Four live contact springs must swing with a relay's iron armature and yet stay insulated from it and from each other (250 V). The carrier joins them. Datum: the hinge edge, at the armature's rear face.

- Armature: 1.0 thick, 14.4 wide, from 1.2 above to 13.2 below; holes 1.5 at 4.5 to each side, 4.6 below. A horn 1.6 wide rises 2.3 from its middle and turns rearward.
- Springs: 2.2 x 0.3, at 2.2 and 6.6 to each side, rear faces 2.3 forward, tops 4.1 above. Each has 0.8 holes, 0.7 and 4.7 below. They bend rearward 15.2 below.
- A plastic bar, welded on from in front, clamps them from 2.8 to 6.6 below.
- An indicator's fork, slot 1.35, takes its motion 1.3 forward and 13.2 below, between 8.0 and 8.6 on the far side.
- A fixed shield has a notch round the near leg, from 0.35 to 2.7 forward (armature closed) and down to 12.2 below. The armature swings 2.4°.
- Cover's walls: 8.9 to each side.
- V-0; 1,000,000 a year.

Insulation shapes this piece more than strength. PBT-GF30 V0 is stiff, resists heat and can be both heat staked and welded; one moulding does it all.

Two 1.5 studs pass through the armature and are staked to heads 2.4 across. In front, a seat 1.3 thick brings the springs to their 2.3. Each spring sits on two 0.8 pegs, 4.0 apart, so it can't turn.

Below the seat an apron 0.8 thick runs to 15.0, between iron and springs, and leaves them room to bend. A lip covers the armature's top edge and a hood its horn. Three fins, 0.8 thick, part the springs from 4.1 above to 15.0 below; the bar is welded to them and to a land on each side.

The cheeks end in legs with a 1.3 knuckle. The far one, 13.2 below, drives the fork with 0.05 of play; the near one, 11.2 below, moves in the shield's notch with 0.3 to spare. Over the cheeks the carrier is 17.4 wide, inside 17.8.

The program draws the carrier as moulded, before it is joined. Heads of 2.4 wouldn't pass the armature's 1.5 holes, so the studs are plain and stand 0.5 x (2.4 / 1.5)² = 1.28 out behind the armature, enough to fill heads 0.5 thick. Flat weld faces would give the weld no ridges to melt, so each of the five has one, 0.6 wide and 0.3 high, from 2.8 to 6.6 below. The ridges melt away until the bar bears on the springs.

The part in CadQuery (millimetres):

```python
"""Carrier, drawn as moulded: studs plain, weld ridges standing."""

import cadquery as cq

WALL = 0.8
PLAY = 0.1
PIN_PITCH = 4.4
COLUMNS, BARRIERS = (-1.5, -0.5, 0.5, 1.5), (-PIN_PITCH, 0, PIN_PITCH)
ARM_T = 1.0
ARM_W = 14.4
ARM_TOP = 1.2
HORN_W = 1.6
HORN_R = 0.5
HORN_Z = 0.8
STUD_D, STUDS = 1.5, [(-4.5, -4.6), (4.5, -4.6)]
CARRIER_W, CARRIER_TOP, SEAT_X, APRON_Z = 17.4, 2.1, 2.3, -15.0
HOOD_X, WELD_X, FIN_X, DIRECTOR = -0.6, 3.1, 3.3, 0.3
KNUCKLE_X, KNUCKLE_D, NEAR_KNUCKLE, FAR_KNUCKLE = 1.3, 1.3, -11.2, -13.2
BAR_TOP = -2.8
CLAMP_Z = -6.6
BAR_Z = -8.2
PEG_D, PEG_H, PEG_ROWS = 0.8, 0.6, (-4.7, -0.7)  # two pegs keep each leaf from turning
BLADE_W = 2.2
BLADE_T = 0.3
BLADE_TOP = 4.1


def across(x):
    return cq.Workplane("YZ", origin=(x, 0, 0))


def side(y):
    """The x-z plane at y; it extrudes toward -y."""
    return cq.Workplane("XZ", origin=(0, y, 0))


def block(x0, x1, half_width, z0, z1):
    """A box from x0 to x1 and z0 to z1, centred on y = 0."""
    return cq.Workplane(origin=(x0, 0, z0)).box(
        x1 - x0, 2 * half_width, z1 - z0, centered=(False, True, False)
    )


PEGS = [(c * PIN_PITCH, z) for c in COLUMNS for z in PEG_ROWS]
CLAMP_X = SEAT_X + BLADE_T

y, edge, leg = 1.5 * PIN_PITCH + BLADE_W / 2, CARRIER_W / 2, (KNUCKLE_X - 0.5, KNUCKLE_X + 0.5)
head_d, head_h = 2.4, 0.5  # the studs' heads, once staked
horn_y, horn_z = HORN_W / 2 + PLAY, HORN_Z + HORN_R + ARM_T + PLAY

# The leaves' seat, and an apron between them and the armature
carrier = block(ARM_T, SEAT_X, y, CLAMP_Z, CARRIER_TOP)
carrier = carrier.union(block(ARM_T, ARM_T + WALL, y, APRON_Z, CLAMP_Z))

# A lip over the armature's top edge and a hood over its horn keep the iron from the leaves
carrier = carrier.union(block(HOOD_X, ARM_T, y, ARM_TOP + PLAY, CARRIER_TOP))
hood = (
    block(HOOD_X, SEAT_X, horn_y + WALL, ARM_TOP + PLAY, horn_z + WALL)
    .edges("|X and >Z")
    .fillet(WALL)
)
carrier = carrier.union(hood).cut(block(HOOD_X, ARM_T, horn_y, 0, horn_z))

# Fins part the poles from end to end; they and two outer lands take the clamp bar
fin = [
    (ARM_T, APRON_Z),
    (FIN_X, APRON_Z),
    (FIN_X, BAR_Z - PLAY),
    (WELD_X, BAR_Z - PLAY),
    (WELD_X, BLADE_TOP),
    (ARM_T, BLADE_TOP),
]
for c in BARRIERS:
    carrier = carrier.union(side(c + WALL / 2).polyline(fin).close().extrude(WALL))
carrier = carrier.union(across(SEAT_X).pushPoints(PEGS).circle(PEG_D / 2).extrude(PEG_H))

# A cheek on each side, whose leg ends in a knuckle
for s, knuckle in ((-1, NEAR_KNUCKLE), (1, FAR_KNUCKLE)):
    cheek = [
        (-1.2, CARRIER_TOP),
        (-1.2, -2.9),
        (leg[0], -4.7),
        (leg[0], knuckle),
        (leg[1], knuckle),
        (leg[1], CARRIER_TOP),
    ]
    plane, depth = s * edge, s * (edge - ARM_W / 2 - 3 * PLAY)
    land = (
        side(plane)
        .moveTo((ARM_T + CLAMP_X) / 2, (CLAMP_Z + BAR_TOP) / 2)
        .rect(CLAMP_X - ARM_T, BAR_TOP - CLAMP_Z)
        .extrude(s * (edge - y))
    )
    carrier = (
        carrier.union(side(plane).polyline(cheek).close().extrude(depth))
        .union(side(plane).moveTo(KNUCKLE_X, knuckle).circle(KNUCKLE_D / 2).extrude(depth))
        .union(land)
    )

# Five energy directors melt away until the bar bears on the leaves
lands = [(CLAMP_X, s * (edge + y) / 2) for s in (-1, 1)]
for x, c in [(WELD_X, c) for c in BARRIERS] + lands:
    ridge = [(x, c - DIRECTOR), (x + DIRECTOR, c), (x, c + DIRECTOR)]
    carrier = carrier.union(
        cq.Workplane(origin=(0, 0, CLAMP_Z)).polyline(ridge).close().extrude(BAR_TOP - CLAMP_Z)
    )

# Plain studs, long enough behind the armature to fill their heads
stud_l = ARM_T + head_h * (head_d / STUD_D) ** 2
carrier = carrier.union(across(ARM_T).pushPoints(STUDS).circle(STUD_D / 2).extrude(-stud_l))

result = carrier
```
